Under the square deck of a rotary mower, something must keep the clippings moving round the blade and guide them out at the back. That is your part.

The datum is the blade axis at the underside of the deck's steel top, with x forward.

- The blade tips sweep a circle of 599.6 mm at 94 m/s.
- The skirts end 53 mm below the datum.
- The rear skirt's inner face is at x = -341, with an outlet 400 mm wide in its middle.
- A bumper tube begins at x = 309.
- Two screws with 20 mm washers sit at x = 167, y = ±284.

It will meet wet grass, grit and the occasional stone. 150 a year.

To carry clippings round, the wall should follow the blade closely and then lead straight to the outlet. I make it from one strip of 2 mm S235, laser-cut, rolled in the middle and welded under the deck.

The inside radius is 305 mm, which leaves 5.2 mm to the blade tips. The outside is then at 307 mm, 2 mm clear of the bumper tube and about 12 mm clear of the screw washers.

The arc wraps 221° round the front. From its ends two straight legs, 246 mm long, run on as tangents to the edges of the outlet, so the grass meets no step. They stop about 4 mm short of the rear skirt.

The strip is 53 mm high and ends level with the skirts, so it doesn't reduce ground clearance. Leaving the ends straight also means that the rolls shape only the arc.

The part in CadQuery (millimetres):

```python
"""Deck baffle. It runs round the front of the blade, and on straight to both edges of the outlet.

The origin is on the blade axis, level with the baffle's lower edge: 53 mm below the brief's datum. Z points up."""

import math
import cadquery as cq

DECK_L = 688
DECK_H = 56
DECK_T = 3
DECK_R = 3
BAFFLE_R, BAFFLE_T = 305, 2
OUTLET_W = 400


def bearing_to(a, b):
    return math.degrees(math.atan2(b[1] - a[1], b[0] - a[0]))


DECK_BEND = DECK_R + DECK_T
BAFFLE_END = (DECK_BEND + 1 - DECK_L / 2, OUTLET_W / 2)
BAFFLE_LEG = math.sqrt(math.hypot(*BAFFLE_END) ** 2 - BAFFLE_R ** 2)
BAFFLE_HALF = bearing_to((0, 0), BAFFLE_END) - math.degrees(math.atan2(BAFFLE_LEG, BAFFLE_R))


def leg_point(r, s, along):
    """Point on the leg at side s, tangent to radius r, at a distance along it from the arc."""
    a = math.radians(BAFFLE_HALF)
    return (r * math.cos(a) - along * math.sin(a), s * (r * math.sin(a) + along * math.cos(a)))


BAFFLE_OUTER = BAFFLE_R + BAFFLE_T

result = (
    cq.Workplane("XY")
    .moveTo(*leg_point(BAFFLE_R, -1, BAFFLE_LEG))
    .lineTo(*leg_point(BAFFLE_R, -1, 0))
    .threePointArc((BAFFLE_R, 0), leg_point(BAFFLE_R, 1, 0))
    .lineTo(*leg_point(BAFFLE_R, 1, BAFFLE_LEG))
    .lineTo(*leg_point(BAFFLE_OUTER, 1, BAFFLE_LEG))
    .lineTo(*leg_point(BAFFLE_OUTER, 1, 0))
    .threePointArc((BAFFLE_OUTER, 0), leg_point(BAFFLE_OUTER, -1, 0))
    .lineTo(*leg_point(BAFFLE_OUTER, -1, BAFFLE_LEG))
    .close()
    .extrude(DECK_H - DECK_T)
)
```
